Cranes lift a 900 kg palletizer by two ears, one on each side of its column. This part joins an ear to the column's wall and must come off again.

- The wall is flat steel, 8 mm thick, with four M8 threads, 96 mm apart across and 106 mm up and down. Screws are 20 mm long.
- The ear is a 12 mm steel plate, 70 mm tall, welded upright on the middle of this part. Its hole is 32 mm out from the weld.
- The slings hang from a spreader and pull straight up. With a factor of two for jerks, each ear takes 8.8 kN.
- Used at every change of site, by crews in a hurry.
- 240 a year.

The pull acts 32 mm out from the plate, so it tries to peel the plate's bottom off the wall. A plate 10 mm thick puts the pull 42 mm from the wall, which makes 370 Nm. The plate pivots on its upper edge, and the lower screws sit 123 mm below that. Each of them then sees about 1.5 kN of pull, and all four share the 8.8 kN of shear, far below what an M8 holds.

The plate is 130 × 140 mm, so 17 mm of steel surrounds the hole pattern on every side. Its thickness also leaves the 20 mm screws 10 mm of reach, enough to use the wall's full 8 mm of thread.

S235 welds to the ear without preparation. The outline is laser-cut with 6 mm corners, and the four 9 mm holes are drilled.

The model, in build123d:

```python
"""Lifting plate."""

from build123d import *

CLEAR = {3: 3.4, 4: 4.5, 5: 5.5, 6: 6.6, 8: 9, 10: 11, 12: 13.5, 14: 15.5}
EYE_PLATE = (130, 140)
EYE_PLATE_T = 10
EYE_BOLTS = (96, 106)


def corners(w, h, x=0, y=0):
    return [(x + u * w / 2, y + v * h / 2) for u in (-1, 1) for v in (-1, 1)]


with BuildPart() as plate:
    with BuildSketch():
        RectangleRounded(*EYE_PLATE, 6)
    extrude(amount=EYE_PLATE_T)
    with Locations(corners(*EYE_BOLTS)):
        Hole(CLEAR[8] / 2)

result = plate.part
```
